Behind the printed overlay of a handheld instrument, the front of the aluminium case has openings for an LED display and four lamps. This layer closes them against dust, lets the lit digits show and hides what is unlit. It lies in a recess 50.4 mm wide, 0.25 deep and 80 high, and the overlay, 50 by 80 mm and cut open over the display and lamps, is stuck to its front. From the middle and the lower edge, the overlay's 10 mm square key pads lie at (−14.5, 32), (0, 32), (14.5, 32) and (−14.5, 17), and must flex freely by 0.35 mm. It works indoors at 0 to 45 °C, and 2,000 are used a year.

The layer must pass light from lit digits and hide dark ones, so I choose smoked polycarbonate film. It is 0.25 mm thick with its adhesive and fills the recess, so the overlay lies on a level face. All its edges are plain outlines, and a laser cuts them without a tool.

The film follows the overlay's 50 by 80 mm outline and stays unbroken over display and lamps, where it is the only seal.

Round each key I cut a 13.5 mm square with 1.3 mm corner radii. Film stuck right up to a 10 mm pad would stiffen its edge; the cut-out leaves a free margin of 1.75 mm on every side. It cannot grow much: the pads' centres are 14.5 mm apart, so the strip between neighbours is already down to 1 mm. That strip is narrow to handle before the film is stuck down, but afterwards the case supports it.

The model, in build123d:

```python
"""Window. A smoked film, unbroken over display and lamps, that seals the front and leaves the overlay free round each key."""

from build123d import *

CASE_H = 80
OVERLAY_W, OVERLAY_R = 50, 0.5
BACKING = 0.25
KEY_R = 1.3
KEY_PITCH = 14.5
KEY_ROWS = (32, 17)
KEYS = [(i * KEY_PITCH, KEY_ROWS[0]) for i in (-1, 0, 1)] + [(-KEY_PITCH, KEY_ROWS[1])]
KEY_RELIEF = 13.5

with BuildPart() as window:
    with BuildSketch():
        RectangleRounded(OVERLAY_W, CASE_H, OVERLAY_R, align=(Align.CENTER, Align.MIN))
        with Locations(*KEYS):
            RectangleRounded(KEY_RELIEF, KEY_RELIEF, KEY_R, mode=Mode.SUBTRACT)
    extrude(amount=BACKING)

result = window.part
```
